Please design the insulating tube of a 500 V, 100 A fuse link. It holds both live ends apart and contains the arc.

Measure from mid-length. A thin metal cap, bore 20.40 mm, is pressed on each end. Its floor bears at 27.3 and is flat out to 8 mm radius. Its last 0.8 mm, ending at 16.0, is rolled inward by 0.2 on the radius and must lock there. A second cap goes over the first and reaches to 13.0. Its free skirt, bore 21.15, mustn't touch the tube, and the squeeze of both caps bends the wall.

Inside, three conductors reach 5.3 mm from the axis and need 2 mm of sand beyond them.

Expect 20 bar during a fault, and about 200 °C inside in a long overload. Keep the tube under 25 g. We need 100,000 a year.

Heat, arc and insulation point to ceramic, and the mass limit rules out alumina. The tube is 8.6 cm³: 18 g in cordierite C410, but 33 g in alumina. Steatite would pass too, at 23 g, but it expands far more when heated, so the sudden heat of an arc cracks it more easily.

It is extruded as a plain tube and fired. Fired sizes stray by 1 to 2%, up to 0.4 mm on the diameter and 1.1 on the length, so everything under a cap is ground afterwards: first the end faces, to a length of 54.6, then the seats, one plunge of a form wheel at each end. The 20.9 middle stays as fired. Grinding starts at 12.8, just beyond the outer cap's edge.

The seat is 20.45, which makes the cap 0.05 tight, with a 0.7 lead-in at the end. The groove is 20.05 across, with a flank that matches the rolled rim. From its floor it tapers out over 2.8 mm, because a sharp step would concentrate the bending from the caps' grip.

The bore is 15, which leaves 2.2 mm of sand and lets the end face bear on the flat of the floor. At the groove the wall is 2.5, and 20 bar gives about 7 MPa of hoop tension.

The part in build123d (millimetres):

```python
"""Body."""

from build123d import *

LENGTH = 58
CONTACT_D = 22.2
CAP_L = 16
CAP_T = 0.5
SEAT_TIGHT = 0.05  # inner cap on the body, on the diameter
CAP_TIGHT = 0.1  # outer cap on the seated inner cap, on the diameter
CAP_D = CONTACT_D - CAP_TIGHT / 2  # within the standard's 0.1 both loose and pressed on
INNER_D = CAP_D - 2 * CAP_T + CAP_TIGHT - SEAT_TIGHT
INNER_L = 12
INNER_T = 0.4
RIM_L, RIM_IN = 0.8, 0.2  # the rim is rolled into the body's groove
RIM_AT = INNER_L - RIM_L
DISH_H = 0.3
DISC_T = 0.5
INNER_AT = CAP_T + DISC_T
DISH_AT = INNER_AT + DISH_H
BODY_AT = DISH_AT + INNER_T
BODY_D = 20.9
BODY_L = LENGTH - 2 * BODY_AT
MOUTH_GAP = 0.2  # the unground middle clears the longest cap
MIDDLE_L = LENGTH - 2 * (CAP_L + MOUTH_GAP)
BORE_D, LEAD_IN = 15, 0.7
SEAT_D = INNER_D - 2 * INNER_T + SEAT_TIGHT
GROOVE_D, FLANK_Z = SEAT_D - 2 * RIM_IN, LENGTH / 2 - INNER_AT - RIM_AT
GROOVE_L = 1.2  # flank and floor; from there it tapers out, since the caps' grip bends the wall
SEAT_FORM = [(BODY_D / 2, MIDDLE_L / 2), (GROOVE_D / 2, FLANK_Z - GROOVE_L), (GROOVE_D / 2, FLANK_Z - RIM_L),
             (SEAT_D / 2, FLANK_Z), (SEAT_D / 2, BODY_L / 2 - LEAD_IN), (GROOVE_D / 2, BODY_L / 2)]

with BuildPart() as body:
    with BuildSketch(Plane.XZ):
        Polygon((0, 0), (BODY_D / 2, 0), (BODY_D / 2, MIDDLE_L / 2), *SEAT_FORM, (0, BODY_L / 2), align=None)
        mirror(about=Plane.XZ)
    revolve(axis=Axis.Z)
    Hole(BORE_D / 2)

result = body.part
```
